Inner skin of the left wall of a robot that carries a standing rider. Positions: mm forward of the middle / above the floor.

- Wall frame of 25 mm tubes, its inner face 18 mm inboard of the seam with the outer skin. Posts at -302.5 and 197.5; rails at 205, 495, 895 and 1,202.5 height; a short tube from the rear post back to -430 at 1,080 height.
- Display's electronics, 5 mm outboard of the tubes' inner faces: from -110 to 110, 545 to 845 height.
- Frame threads M5: on both posts at 290, 690 and 1,140; at -410/1,080; for a grip at 31 and 89/1,202.5; for a luggage rail at -179 and -121/495.
- Six 4.2 mm screws pass through to the outer skin: -302.5/340, 560, 790; and -230, -60, 109/1,202.5.
- Screws to reach later: ±100/495 and 895; -420/1,030 and 1,140.
- Outer skin's edge: -472 below 259, -341 up to 884, -472 from 1,000 to 1,232.
- Deck top at 195; front panel at 207.
- Shoes, cases and a 400 N lean press on it. 100 a year.

The frame should take the lean, not the skin. So the liner is a shallow tray, 25 mm deep, 21 of them inboard of the seam, of 3 mm ABS: its back lies straight on the tubes' inner faces, and the lower rail backs its bottom edge between the posts, where shoes and cases push. Behind the rear post the last 150 mm of that edge, beside the rider's heels, has no tube behind it and gives under a kick.

Between the tubes the skin is on its own: 400 N in the middle of the largest field, 475 by 375 mm, bows bare 3 mm ABS about 10 mm, onto the display's electronics 5 mm behind. So the wall frame's designer is asked for a 3 mm steel sheet of that size, stitch-welded into the field and ground flush with the tubes' inner faces. It bows 1.5 mm at most, and has 2 mm of room. It adds 4.2 kg to the wall, and the liner's flat back lies on it as on the tubes. The frame has no such sheet yet: until it does, the part as drawn misses the lean, and shouldn't be made.

Vacuum forming suits 100 a year, and black ABS hides scuffs. The sides lean about 5° at the rim, and more toward the back, so that the piece leaves its form. The outline runs 5 mm inside the outer skin's edge, and the rim passes the seam by 4 mm. It tucks in there, so a push can't open a gap or a step.

After forming, the tray is trimmed open at the bottom, 2 mm above the deck, and at the front, 2 mm past the panel's face.

Holes come in three sizes. M5 screws get 7 mm and the 4.2 mm screws 5.5 mm, since the liner floats on a welded frame. Six holes of 13 mm, closed with plugs, let a driver reach the display's and the outer skin's screws with the liner in place.

The part in CadQuery (millimetres):

```python
"""Left liner. x runs forward from the middle, y up from the floor, z inboard from the seam."""

import math
import cadquery as cq

SIDES = (-1, 1)  # left, right
PANEL_HOLE = {4: 5.5, 5: 7}  # in covers, which float on the welded frames
LINER_DEPTH = 21
SKIN = 3
REAR_Y = -472
WAIST_Y = -341
FOOT_Z = 259
WALL_Z = 1232
REAR_EDGE = [(REAR_Y, WALL_Z, 75), (REAR_Y, 1000, 60), (WAIST_Y, 884, 10), (WAIST_Y, FOOT_Z, 20), (REAR_Y, FOOT_Z, 58)]
BEVEL_BULGE = (0.12, 0.37)  # control point of the bevel's curve, as shares of its width and depth
BEVEL_BLEND = (4, 0.2)  # its blend into the face: width on the face, share of the way to the control point
LINER_BEVEL, LINER_FRONT_Y, LINER_Z, LINER_TRIM = 11, 209, 197, 50
LINER_INSET, LINER_LAP = 5, 4  # the liner's rim tucks inside the shell's, so the seam can't gape or step
LINER_PLUG_D = 13  # over each display screw and the shell's two wing screws: display and shell come off with the liner in place
LINER = [(REAR_Y, LINER_Z - LINER_TRIM, 30), (LINER_FRONT_Y + LINER_TRIM, LINER_Z - LINER_TRIM, 30), (LINER_FRONT_Y + LINER_TRIM, WALL_Z, 30), *REAR_EDGE]
DISPLAY_Z = 695
VESA = (200, 400)  # VESA 400 x 200, M6, upright
GRIP_Y = 60
GUARD_Y = -150
FLANGE_PITCH = 58
TUBE = (25, 2)
POST_Y = {"Rear": -302.5, "Front": 197.5}
POST_Z = (74, 1190)
SPAN = (POST_Y["Rear"] + TUBE[0] / 2, POST_Y["Front"] - TUBE[0] / 2)
TOP_Z, TOP_Y = POST_Z[1] + TUBE[0] / 2, (-410, SPAN[1] + TUBE[0])
MOUNT_Z = (DISPLAY_Z - VESA[1] / 2, DISPLAY_Z + VESA[1] / 2)
WING_Z, WING_Y, WING_SCREW_Y = 1080, (-430, SPAN[0] - TUBE[0]), -410
LINER_SCREWS_Z = (290, 690, 1140)
EAR_REACH = 105
EARS = [(WING_Y[1], -1, 1030), (WING_Y[1], -1, 1140), (SPAN[0], 1, 145), (SPAN[1], -1, 145), *((TOP_Y[1], 1, z) for z in (340, 660, 980))]  # root, way, z
EAR_HOLES = [(root + way * EAR_REACH, z) for root, way, z in EARS]
CLEATS_Z = (340, 560, 790)
CLEATS_Y = (-230, -60, 109)


def heading(a, b):
    return cq.Vector(b[0] - a[0], b[1] - a[1]).normalized()


def left_of(way):
    return cq.Vector(-way.y, way.x)


def moved(corners, gap):
    """The corners (u, v, radius) after each edge has moved to its left by the gap."""
    out = []
    for k, (u, v, r) in enumerate(corners):
        a, b = heading(corners[k - 1], corners[k]), heading(corners[k], corners[(k + 1) % len(corners)])
        turn = a.cross(b).z
        spot = cq.Vector(u, v) + (b - a) * (gap / turn)
        out.append((spot.x, spot.y, r - math.copysign(1, turn) * gap))
    return out


def rounded(corners):
    """A closed wire in the XY plane through the corners (u, v, radius)."""
    arcs, edges = [], []
    for before, corner, after in zip([corners[-1], *corners], corners, [*corners[1:], corners[0]]):
        a, b, spot = heading(before, corner), heading(corner, after), cq.Vector(*corner[:2])
        reach = corner[2] * math.tan(a.getAngle(b) / 2)
        arcs.append((spot - a * reach, a, spot + b * reach))
    for (start, way, end), following in zip(arcs, [*arcs[1:], arcs[0]]):
        edges.append(cq.Edge.makeTangentArc(start, way, end))
        edges.append(cq.Edge.makeLine(end, following[0]))
    return cq.Wire.assembleEdges(edges)


def grid(across, along, at=(0, 0)):
    """The corners of a hole pattern; two holes if one pitch is 0."""
    return sorted({(at[0] + i * across / 2, at[1] + j * along / 2) for i in SIDES for j in SIDES})


def bevel(width, depth, wall=0):
    """Points (inset, depth under the face) along a bevel, or along the inside of its wall."""
    crease, bulge = cq.Vector(width, 0), cq.Vector(BEVEL_BULGE[0] * width, BEVEL_BULGE[1] * depth)
    shoulder, out = crease + (bulge - crease) * BEVEL_BLEND[1], []
    for p0, p1, p2, steps in ((cq.Vector(width + BEVEL_BLEND[0], 0), crease, shoulder, 50), (shoulder, bulge, cq.Vector(0, depth), 66)):
        for t in (k / 50 for k in range(steps)):
            normal = left_of(((p1 - p0) * (1 - t) + (p2 - p1) * t).normalized())
            out.append(p0 * (1 - t) ** 2 + p1 * (2 * t * (1 - t)) + p2 * (t * t) - normal * wall)
    return out


def inset_at(width, depth, wall, level):
    points = bevel(width, depth, wall)
    a, b = next((a, b) for a, b in zip(points, points[1:]) if a.y - 1e-6 <= level <= b.y)
    return a.x + (b.x - a.x) * (level - a.y) / (b.y - a.y)


def dished(corners, width, depth, wall=0, past=0, blend=(0, 0.25, 1)):
    """A flat face at z = depth, bevelled down to its outline at z = 0; with wall, the room inside, which runs past the rim."""
    def loft_through(top, bottom, shares):
        levels = [top + (bottom - top) * share for share in shares]
        wires = [
            rounded(moved(corners, inset_at(width, depth, wall, level))).moved(cq.Location((0, 0, depth - level)))
            for level in levels
        ]
        return cq.Workplane(obj=cq.Solid.makeLoft(wires))

    shoulder = wall + BEVEL_BLEND[1] * BEVEL_BULGE[1] * (depth - 2 * wall)
    crown, side = loft_through(wall, shoulder, blend), loft_through(shoulder, depth + past, (0, 0.17, 0.4, 0.68, 1))
    faces = [*crown.faces("not <Z").vals(), *side.faces("not >Z").vals()]
    return cq.Solid.makeSolid(cq.Shell.makeShell(faces))


LINER_SCREWS = [*((y, z) for y in POST_Y.values() for z in LINER_SCREWS_Z), (WING_SCREW_Y, WING_Z)]
DISPLAY_SCREWS = grid(*VESA, (0, DISPLAY_Z))
CLEAT_SCREWS = [*((POST_Y["Rear"], z) for z in CLEATS_Z), *((y, TOP_Z) for y in CLEATS_Y)]
LINER_PLUGS = [*DISPLAY_SCREWS, *((y, z) for y, z in EAR_HOLES if y < WAIST_Y)]
BARS = [(GRIP_Y, TOP_Z), (GUARD_Y, MOUNT_Z[0])]
FLANGE_SCREWS = [spot for bar in BARS for spot in grid(FLANGE_PITCH, 0, bar)]


def liner_body(wall=0, past=0):
    """A liner's outer shape; with wall, the room inside it."""
    body = dished(moved(LINER, LINER_INSET), LINER_BEVEL, LINER_DEPTH + LINER_LAP, wall, past, (0, 0.06, 0.3, 1))
    return body.moved(cq.Location((0, 0, -LINER_LAP)))


def make_left_liner():
    """Formed black ABS, open toward the deck and the front column."""
    body, room = liner_body(), liner_body(SKIN, 1)
    trim = cq.Workplane("XY", origin=(LINER_FRONT_Y - WALL_Z, LINER_Z, -2 * LINER_LAP)).box(
        WALL_Z, WALL_Z, 2 * LINER_DEPTH, centered=False
    )
    return (
        cq.Workplane("XY", origin=(0, 0, LINER_DEPTH))
        .newObject([body])
        .cut(cq.Workplane(obj=room))
        .intersect(trim)
        .pushPoints([*LINER_SCREWS, *FLANGE_SCREWS])
        .hole(PANEL_HOLE[5], SKIN)
        .pushPoints(CLEAT_SCREWS)
        .hole(PANEL_HOLE[4], SKIN)
        .pushPoints(LINER_PLUGS)
        .hole(LINER_PLUG_D, SKIN)
    )


result = make_left_liner()
```
